Please design the front clamp for the supply reel of a carrier tape machine. It must centre the reel and hold it against a fixed flange, at every reel width from 12.4 to 76.4 mm.

The reel has a 13 mm bore and a hub 100 mm in diameter between thin plastic side walls. With its tape it weighs up to 1.5 kg. The spindle fills the rear 8 mm of the reel's bore with a 12.7 mm arbor. From there forward it is a plain 9.9 mm round, along which the clamp slides. The reel is driven by a pin in the rear flange, so the clamp passes on no torque.

Reels are changed here less often than at the other end, and a hex key is acceptable. Nothing may stick out that could catch a sleeve or loose tape as the reel turns. Yearly need: 200, one for each machine.

A 13 mm reel bore would hang loose on a 9.9 mm shaft, so the clamp brings its own piece of arbor: a nose 12.7 mm in diameter and 4 mm long. With the spindle's 8 mm that makes 12 mm, which fits inside the narrowest reel of 12.4 mm. The nose carries about half the reel's weight, 7 N, and its end is chamfered to find the bore.

The flange is 115 mm in diameter and 6 mm thick. It reaches past the 100 mm hub, so it presses on the hub and doesn't bend the thin side walls.

The rest is a hub 45 mm in diameter and 20 mm long, with a 10 mm bore that slides on the spindle. An M5 thread runs through its wall, 17.5 mm long, so a 16 mm set screw disappears in it completely.

The part is turned from 6061: first hub, bore and flange back, then face and nose while it is held by the hub. It is anodised black.

The model, in CadQuery:

```python
"""Supply clamp. Its nose is the front half of the arbor, and centres a reel of any width."""

import cadquery as cq

ARBOR_D = 12.7
CLAMP_SCREW_ANGLE = 50
CLAMP_SCREW_Z = 20.5
CLAMP_NOSE = 4

clamp = (
    cq.Workplane("XZ")
    .moveTo(5, -CLAMP_NOSE)
    # reel arbor, EIA-481
    .lineTo(ARBOR_D / 2 - 0.5, -CLAMP_NOSE)
    .lineTo(ARBOR_D / 2, 1 - CLAMP_NOSE)
    .lineTo(ARBOR_D / 2, 0)
    # flange and hub
    .lineTo(56.5, 0)
    .tangentArcPoint((1, 1))
    .lineTo(57.5, 4)
    .tangentArcPoint((-2, 2))
    .lineTo(24.5, 6)
    .tangentArcPoint((-2, 2))
    .lineTo(22.5, 24)
    .tangentArcPoint((-2, 2))
    .lineTo(5.4, 26)
    .lineTo(5, 25.6)
    .close()
    .revolve(360, (0, 0), (0, 1))
)

# clamp screw, through one wall of the hub
screw_hole = (
    cq.Workplane("YZ", origin=(22.5, 0, CLAMP_SCREW_Z))
    .circle(5 / 2)
    .extrude(-20)
    .rotate((0, 0, 0), (0, 0, 1), CLAMP_SCREW_ANGLE)
)

result = clamp.cut(screw_hole)
```
